This piece surrounds the stator of a small servo motor, carries away its heat and holds it against 18 Nm. The stator is a steel stack, 84 mm in diameter and 100 mm long, that reaches 130 °C; it enters from the rear and must stop 1.5 mm behind the front joint face. Its wrapped end turns, 79.4 mm across, stand 21 mm out of the stack's front. The rear joint face is 103 mm behind the front one. At each end a cast ring has a 90 mm bore, 6.5 mm deep, which must centre on this piece and seal with 1.5 mm O-ring cord. Four M4 screws pass right through on a 108 mm circle, on the diagonals. A 3 mm pin stands 5 mm out of each ring at x 26.5, y -42.4 mm from the axis. The outline is a 96 mm square with 11 mm bevels. We need 5,000 a year, and longer versions later.

Every length shares one section, so I extrude it in 6063-T6 and saw it off. The four 5 mm screw channels come with the extrusion, which saves drilling 103 mm deep.

The stator is held by shrinkage alone. Its bore is 83.84 mm, 0.16 under the stack. If the stack didn't give at all, the hoop stress would be 0.16 / 84 × 69,000 = 131 MPa, below yield. At 130 °C 0.055 mm is left, enough for several hundred Nm and a closed heat path. The flats leave 6.1 mm of wall round the stack. In front the bore narrows to 82 mm, which makes the stop and clears the end turns by 1.3 mm all round.

Each end has an 89.95 mm spigot, 6 mm long, with a groove 1.18 mm deep that squeezes the cord by about 20%. Shrinking swells the piece, so the spigots are turned last, true to the stator's bore. The pin holes are 3.2 mm, loose, so that the spigots do the centring. A shallow flute runs along each bevel.

The part in build123d (millimetres):

```python
"""Stator housing."""

from math import cos, radians, sin, sqrt, tan
from build123d import *

FRAME, BEVEL = 96, 11
FLANGE_L = 19.5
FRONT_RING_L = 35
HOUSING_L = 103
X_FRONT_RING = -FLANGE_L
X_HOUSING = X_FRONT_RING - FRONT_RING_L
CAST_R = 1.5
LEAD = 0.5  # lead-in chamfer
HOUSING_FIT_D = 90
FIT_PLAY = 0.05
FIT_L = 6
SEAT_LEAD = 1
GROOVE_W = 2.15
GROOVE_DEPTH = 1.18
GROOVE_AT = 1.8
DOWEL_LOOSE_D = 3.2
DOWEL_HOLE_L = 6.5
DRILL_POINT = 140
TIE_CIRCLE = 108
TIE_CHANNEL_D = 5
FLUTE_W, FLUTE_DEPTH, EXTRUSION_R = 6.5, 1.2, 1  # groove along each bevel
HOUSING_BORE, EXTRUSION_BORE = 82, 81
SHRINK = 0.16  # joined with the housing at 220 C; 16 MPa cold, and 0.055 is left at 130 C, which holds 600 Nm
STACK_L = 100
STATOR_D = 84
X_STACK = X_HOUSING - (HOUSING_L - STACK_L) / 2


def polar(r, angle):
    return r * cos(radians(angle)), r * sin(radians(angle))


def circle_of(d, count, start):
    return [polar(d / 2, start + 360 * k / count) for k in range(count)]


TIE_SCREWS = circle_of(TIE_CIRCLE, 4, 45)
HOUSING_DOWEL = polar(50, -58)


def half_section(points, rounded=(), radius=CAST_R):
    """A half section in the XZ plane; the corners listed in rounded get a radius."""
    with BuildSketch(Plane.XZ) as section:
        Polygon(*points, align=None)
        if rounded:
            fillet([section.vertices().sort_by_distance((*points[k], 0))[0] for k in rounded], radius)
    return section.sketch


def revolved(section):
    with BuildPart() as solid:
        revolve(section, Axis.Z)
    return solid.part


def drilled(d, depth):
    """A blind hole down from z = 0, with the drill's point."""
    return revolved(half_section([(0, 0), (d / 2, 0), (d / 2, -depth), (0, -depth - point_of(d))]))


def point_of(d):
    return d / 2 / tan(radians(DRILL_POINT / 2))


def on_front(z, points):
    """Places for holes that go into a face looking to the drive end."""
    return Locations(*[(x, y, z) for x, y in points])


def on_rear(z, points):
    return Locations(*[Location((x, y, z), (180, 0, 0)) for x, y in points])


def spigot(d, z, way, groove=True):
    """A spigot from its root on the face z to its tip, with the O-ring's groove and a lead-in."""
    r = (d - FIT_PLAY) / 2
    root = [(r, GROOVE_AT), (r - GROOVE_DEPTH, GROOVE_AT), (r - GROOVE_DEPTH, GROOVE_AT + GROOVE_W), (r, GROOVE_AT + GROOVE_W)]
    return [(x, z + way * h) for x, h in [(r, 0), *(root if groove else []), (r, FIT_L - LEAD), (r - LEAD, FIT_L)]]


OUTSIDE = FRAME  # a radius beyond every piece
STATOR_SEAT_R = (STATOR_D - SHRINK) / 2
HOUSING_SEAT = [(STATOR_SEAT_R + LEAD, -HOUSING_L - FIT_L), (STATOR_SEAT_R, -HOUSING_L - FIT_L + SEAT_LEAD), (STATOR_SEAT_R, X_STACK - X_HOUSING),
                (HOUSING_BORE / 2, X_STACK - X_HOUSING), (HOUSING_BORE / 2, FIT_L)]


def extrusion_points():
    """The body's outline with a flat-bottomed flute along each bevel."""
    reach, half = (FRAME - BEVEL) / sqrt(2), BEVEL / sqrt(2)
    corner = [(reach, -half), (reach, -FLUTE_W / 2), (reach - FLUTE_DEPTH, FLUTE_DEPTH - FLUTE_W / 2),
              (reach - FLUTE_DEPTH, FLUTE_W / 2 - FLUTE_DEPTH), (reach, FLUTE_W / 2), (reach, half)]
    return [tuple(Vector(p).rotate(Axis.Z, 45 + 90 * k))[:2] for k in range(4) for p in corner]


def extrusion_section(z=0):
    with BuildSketch(Plane.XY.offset(z)) as section:
        Polygon(*extrusion_points(), align=None)
        fillet(section.vertices(), EXTRUSION_R)
        Circle(EXTRUSION_BORE / 2, mode=Mode.SUBTRACT)
        with Locations(*TIE_SCREWS):
            Circle(TIE_CHANNEL_D / 2, mode=Mode.SUBTRACT)
    return section.sketch


with BuildPart() as housing:
    extrude(extrusion_section(FIT_L), amount=-HOUSING_L - 2 * FIT_L)
    for z, way in ((0, 1), (-HOUSING_L, -1)):
        points = spigot(HOUSING_FIT_D, z, way)
        revolve(half_section([(OUTSIDE, z), *points, (OUTSIDE, points[-1][1])]), Axis.Z, mode=Mode.SUBTRACT)
    revolve(half_section([(0, -HOUSING_L - FIT_L), *HOUSING_SEAT, (0, FIT_L)]), Axis.Z, mode=Mode.SUBTRACT)
    with on_front(0, [HOUSING_DOWEL]):
        add(drilled(DOWEL_LOOSE_D, DOWEL_HOLE_L), mode=Mode.SUBTRACT)
    with on_rear(-HOUSING_L, [HOUSING_DOWEL]):
        add(drilled(DOWEL_LOOSE_D, DOWEL_HOLE_L), mode=Mode.SUBTRACT)

result = housing.part
```
